A hollow beam carries a tool changer out from the side of a machine bed, and this part closes the beam's underside and far end; 50 are needed a year. Take the lower corner at the supporting leg's face as the datum: the edges of the two side plates run 68 mm level, rise 190 mm over the next 459 mm, then go 133 mm straight up to the underside of a 12 mm top plate, with 12 mm radii at both corners. The side plates measure 60 mm over their outer faces, the top plate ends 545 mm from the leg, and a service plate stands 12 mm off one side plate. The changer and its tools weigh about 6 kN, centred some 650 mm from the leg, among coolant mist.

The part is the compression side of a cantilever, so it should run unbroken from the leg to the top plate. I make it from one strip of 8 mm S355, laser-cut and bent by 22.5° and 67.5°. Three separate plates would need two more welds across the beam, just where the force changes direction.

The inside radius of 12 mm follows the side plates' corners. At 76 mm wide, the strip stands out 8 mm beyond each side plate. That gives a ledge for the fillet weld and still leaves 4 mm to the service plate. At the far end, the top plate overhangs it by 10 mm for the same purpose.

The moment at the leg is 6 kN × 0.65 m = 3.9 kN m. Over 333 mm between the middles of strip and top plate, that is 11.7 kN. On 76 × 8 mm it gives 19 MPa, even if the side plates took nothing. The strip is painted with the finished beam.

The beam isn't sealed: each side plate has a hole for a lead, and a 15 mm notch at its top corner by the leg. Coolant that gets in gathers on the strip's level run, and a plain strip would hold it until it stood over 80 mm deep and ran out of the lead holes. So the strip has a 10 mm drain there, in the middle of its width and 30 mm from the leg. That leaves 66 × 8 mm, which takes the 11.7 kN at 22 MPa.

CAD program (OpenSCAD, mm):

```openscad
// Tie flange. The brief's datum, the lower corner at the leg's face, lies at y = 223, z = 60.
// The beam runs out from there toward -y; z is up, and x = 0 is the middle of the strip's width.

$fn = 96;

PLATE_BEND = 12;  // inside the bends of 8 mm plate
BED_Y = 470;
BED_W = 490;
STEP = 10;
TIE_T = 12;
TIE_TOP = 395;
TIE_Y = BED_Y - BED_W / 2 + STEP;
BEAM_END = -304;
BEAM_Z = [60, 250];
TIE_FLANGE_W = 76;
TIE_FLANGE_T = 8;
DRAIN_D = 10;
DRAIN_AT = 30;  // from the leg's face

// The lower edge and the end of the tie's beam, as (y, z).
beam_keel = [
    [TIE_Y - TIE_T, BEAM_Z[0]],
    [TIE_Y - 80, BEAM_Z[0]],
    [BEAM_END, BEAM_Z[1]],
    [BEAM_END, TIE_TOP - TIE_T]
];

// The area inside the keel, run on past both of its ends, with its corners rounded to r
// and its edges moved out by grow.
module beam_area(r, grow, run) {
    first = beam_keel[0];
    last = beam_keel[3];
    offset(r = r + grow)
        offset(delta = -r)
            polygon([
                first + [run, 0],
                beam_keel[1],
                beam_keel[2],
                last + [0, run],
                [first[0] + run, last[1] + run]
            ]);
}

// The outline of a sheet t thick around the keel, with this radius inside its bends.
module folded(t, radius) {
    run = 2 * (radius + t);
    low = [beam_keel[3][0] - run, beam_keel[0][1] - run];
    high = [beam_keel[0][0], beam_keel[3][1]];
    intersection() {
        difference() {
            beam_area(radius, t, run);
            beam_area(radius, 0, run);
        }
        // trims the sheet square at both ends
        translate(low)
            square(high - low);
    }
}

difference() {
    rotate([90, 0, 90])
        linear_extrude(TIE_FLANGE_W, center = true)
            folded(TIE_FLANGE_T, PLATE_BEND);
    // drains the level run, the lowest floor of the beam
    translate([0, beam_keel[0][0] - DRAIN_AT, BEAM_Z[0] - TIE_FLANGE_T - 1])
        cylinder(d = DRAIN_D, h = TIE_FLANGE_T + 2);
}
```
